This is the body of an outdoor camera box that swings between two arms; 100 a year, no moulds or dies. Both ends are closed by caps.

Datum: the box's middle line and the arms' centre line across it.
- Arms: bear on flat sides 160 apart. Four M4 a side on a 38 circle, at 45 degrees to the middle line, its centre 19 below the middle; a lead passes through the right one, 24 across.
- Inside: a carrier 148.8 wide, from 62 ahead to 40 behind, pushed in from one end. Leads need about 15 behind it.
- Caps: each reaches 18 in. Its O-ring, 2.5 thick, lies 14.4 in, round a core of 147.5 x 107.5 with corners of 9.75 radius.
- Cap screws, M4, 6.5 in from each end: 45 either side of the middle, above and below, and one in each side, 26 up. The lower ones must be flush. A sun hood shares the others.

The moving part weighs 4.6 kg; jolts of 3 g. It must keep out rain, and the O-rings must survive repeated opening.

A tube has no seams to leak, so I saw it from 6061 box section, 160 x 120 with a 5 mm wall, and powder-coat it with the milled ends masked, as the caps have only 0.15 mm of play a side. It runs from 82 ahead to 77 behind. That leaves 2 mm between carrier and front cap, and 19 behind for leads.

The section must have the corners drawn, 16 mm in radius outside and 11 inside. Stock box section is nearly square inside: its corners would lie up to 5.8 mm from the O-ring's core, and a 2.5 mm ring would leak there. Unless a stockist has these corners from a die that exists, the tube must be milled from solid 6061, the bore from both ends.

The danger is the O-ring, which must pass the screw holes on its way in. Fitted, it is 147.5 + 5 = 152.5 across. So each end is milled out to a mouth of 153.5, 9.5 deep, which is past the holes. The ring goes by them untouched, then climbs a 30 degree ramp into a seat of 151.5. There 2 mm of room squeezes it by a fifth. Milling also gives the seal a true face, which the drawn bore doesn't.

The mouth leaves 3.25 mm of wall, enough to countersink the lower screws. The 3 g load is only 135 N, shared by eight arm screws.

CAD program (CadQuery, mm):

```python
"""Camera tube."""

import math
import cadquery as cq

TILT_Z = 790
ARM_L = 95
ARM_PCD = 38
LEAD_WAY = 24
BOX_W = 160
BOX_H = 120
BOX_WALL = 5
BOX_R = 16
BOX_X = (-82, 77)
BOX_LIFT = 54
BOX_Z = TILT_Z + BOX_LIFT + BOX_H / 2
END_SCREWS, END_SCREW_IN, HOOD_SCREW_Z = (-45, 45), 6.5, 26
END_MOUTH, END_SEAT, END_RAMP, END_BREAK = (1.75, 9.5), (0.75, 19), (0.8, 30), (0.5, 45)  # ramp and broken edge: width and angle
CLEAR = {3: 3.4, 4: 4.5, 5: 5.5, 6: 6.6, 8: 9}
SIDES = (-1, 1)

ARM_TOP = TILT_Z + ARM_L - BOX_Z
BORE_W, BORE_H, BORE_R = BOX_W - 2 * BOX_WALL, BOX_H - 2 * BOX_WALL, BOX_R - BOX_WALL
END_X = (BOX_X[0] + END_SCREW_IN, BOX_X[1] - END_SCREW_IN)


def bore_outline(grow=0):
    return cq.Sketch().rect(BORE_W + 2 * grow, BORE_H + 2 * grow).vertices().fillet(BORE_R + grow)


length = BOX_X[1] - BOX_X[0]
tube = cq.Workplane("YZ", origin=(BOX_X[0], 0, 0))
part = tube.placeSketch(bore_outline(BOX_WALL)).extrude(length)
part = part.cut(tube.placeSketch(bore_outline()).extrude(length))

for s, x in zip(SIDES, BOX_X):
    end = cq.Workplane(cq.Plane(origin=(x, 0, 0), xDir=(0, 1, 0), normal=(-s, 0, 0)))
    for (cut, depth), (wide, angle), start in ((END_MOUTH, END_BREAK, 0), (END_SEAT, END_RAMP, END_MOUTH[1])):
        part = part.cut(end.placeSketch(bore_outline(cut)).extrude(depth))
        part = part.cut(
            end.workplane(offset=start)
            .placeSketch(bore_outline(cut + wide))
            .extrude(wide / math.tan(math.radians(angle)), taper=angle)
        )

# arm bolts and hood screws, through both side walls
arm_bolts = (
    cq.Workplane("XZ", origin=(0, 0, ARM_TOP))
    .polarArray(ARM_PCD / 2, 45, 360, 4)
    .circle(CLEAR[4] / 2)
    .extrude(BOX_W, both=True)
)
hood_screws = (
    cq.Workplane("XZ")
    .pushPoints([(x, HOOD_SCREW_Z) for x in END_X])
    .circle(CLEAR[4] / 2)
    .extrude(BOX_W, both=True)
)
part = part.cut(arm_bolts).cut(hood_screws)

# end screws, through top and bottom, countersunk below
part = (
    part.copyWorkplane(cq.Workplane(cq.Plane(origin=(0, 0, -BOX_H / 2), xDir=(1, 0, 0), normal=(0, 0, -1))))
    .pushPoints([(x, y) for x in END_X for y in END_SCREWS])
    .cskHole(CLEAR[4], 2 * (1.12 * 4 + 0.1), 90)
)

part = part.cut(cq.Workplane("XZ", origin=(0, 0, ARM_TOP)).circle(LEAD_WAY / 2).extrude(-BOX_W))  # the camera's lead

result = part
```
